In a toy's gear train, this wheel takes the drive from one pinion and hands it to a slip clutch.

Datum: the shoulder of its shaft, where 2.6 mm steps down to 2 mm; heights run toward the thin end. The wheel must turn with the shaft.

- Driven at 3:1 by a 10-tooth nylon pinion, module 0.5, profile shift +0.4, on an axis 10 mm away, from −0.4 to 3.6 mm.
- That axis also carries a wheel of 7.85 mm radius, from 3.6 to 6.0 mm.
- A ratchet of 8 mm radius turns 16.5 mm away, above 0.3 mm.
- At the datum, a sprung nylon flange presses on it with 6 to 7.5 N. It has five teeth, 0.6 mm high with 25° flanks, between radii of 3.2 and 4.9 mm.
- A housing boss stands at 6.45 mm.

The clutch slips at up to 41 mN·m; speed is 320 rpm. Greased. We make 100,000 a year.

Both partners are nylon, so I mould the wheel in acetal: the unlike pair rubs with less wear, and the clutch face has to survive being ridden over.

Three to one gives 30 teeth. A shift of −0.4 answers the pinion's +0.4 and keeps the 10 mm centres. The tips then lie at 7.85 mm, which passes the ratchet with 0.65 mm to spare. The face is 3 mm wide, inside the pinion's length. At 41 mN·m the teeth carry 41/7.5 = 5.5 N.

Five notches in the lower face match the flange's teeth. They are cut slightly wider, so that the teeth seat fully.

A 1.95 mm bore presses onto the 2 mm shaft until the wheel meets the shoulder. Three millimetres of grip is short, so a hub carries the bore on to 6.4 mm, just under the boss. The neighbouring wheel comes within 2.15 mm of this axis, so the hub is only 3.7 mm across.

The part in CadQuery (millimetres):

```python
"""Clutch wheel. The shaft's shoulder, from which the brief counts heights, lies at z = 5.2 here; z runs toward the thin end."""

import math
import cadquery as cq

MODULE = 0.5
SHIFT = 0.4
BACKLASH = 0.05
CLUTCH_Z = 30
SHAFT_GRIP = 1.95
THRUST_Z = 11.6
HUB_D = 4.2
SECOND_MESH = (5.2, 8.2)
CLUTCH_R = (3.2, 5.3)
CLUTCH_TOOTH = 0.6
CLUTCH_TEETH = 5
CLUTCH_FLANK = 25


def polar(radius, angle):
    return radius * math.cos(math.radians(angle)), radius * math.sin(math.radians(angle))


def peg(d, root, tip, draft=0.5):
    """A round post along z, of diameter d at its tip, that widens toward its root."""
    foot = d / 2 + (tip - root) * math.tan(math.radians(draft))
    profile = cq.Workplane("XZ").polyline([(0, root), (foot, root), (d / 2, tip), (0, tip)]).close()
    return profile.revolve(360, (0, 0, 0), (0, 1, 0))


def gear(teeth, shift, module, z0, z1):
    """An involute gear with a tooth on +x."""
    pitch, angle = module * teeth / 2, math.radians(20)
    base, root, tip = pitch * math.cos(angle), pitch + module * (shift - 1.25), pitch + module * (shift + (0.8 if teeth <= 10 else 1.1 if shift < 0 else 1))

    def involute(a):
        return math.tan(a) - a

    def half(r):
        return math.degrees((module * (math.pi / 2 + 2 * shift * math.tan(angle)) - BACKLASH) / (2 * pitch) + involute(angle) - involute(math.acos(min(base / r, 1))))

    def point(r, side, k):
        return polar(r, 360 * k / teeth + side * half(r))

    start = max(base, root)
    middle = (start + tip) / 2
    outline = cq.Workplane("XY", origin=(0, 0, z0)).moveTo(*point(root, -1, 0))
    for k in range(teeth):
        if k > 0:
            outline = outline.lineTo(*point(root, -1, k))
        if base > root:
            outline = outline.lineTo(*point(base, -1, k))
        outline = (
            outline.threePointArc(point(middle, -1, k), point(tip, -1, k))
            .lineTo(*point(tip, 1, k))
            .threePointArc(point(middle, 1, k), point(start, 1, k))
        )
        if base > root:
            outline = outline.lineTo(*point(root, 1, k))
    return outline.close().extrude(z1 - z0)


def detent(face, play=0):
    """One of the slip clutch's notches, with flanks so flat that they ride over even when dry."""
    land = 0.3 + play
    foot = land + CLUTCH_TOOTH / math.tan(math.radians(CLUTCH_FLANK))
    return (
        cq.Workplane("YZ", origin=(CLUTCH_R[0] - 10 * play, 0, face))
        .polyline([(-foot, 0), (foot, 0), (land, CLUTCH_TOOTH), (-land, CLUTCH_TOOTH)])
        .close()
        .extrude(CLUTCH_R[1] - CLUTCH_R[0] - 0.4 + 20 * play)
    )


wheel = gear(CLUTCH_Z, -SHIFT, MODULE, *SECOND_MESH)
wheel = wheel.union(peg(HUB_D - 0.5, SECOND_MESH[1], THRUST_Z))

notch = detent(SECOND_MESH[0], 0.02)
for k in range(CLUTCH_TEETH):
    wheel = wheel.cut(notch.rotate((0, 0, 0), (0, 0, 1), 360 * k / CLUTCH_TEETH))

wheel = wheel.cut(cq.Workplane("XY").circle(SHAFT_GRIP / 2).extrude(THRUST_Z))

result = wheel
```
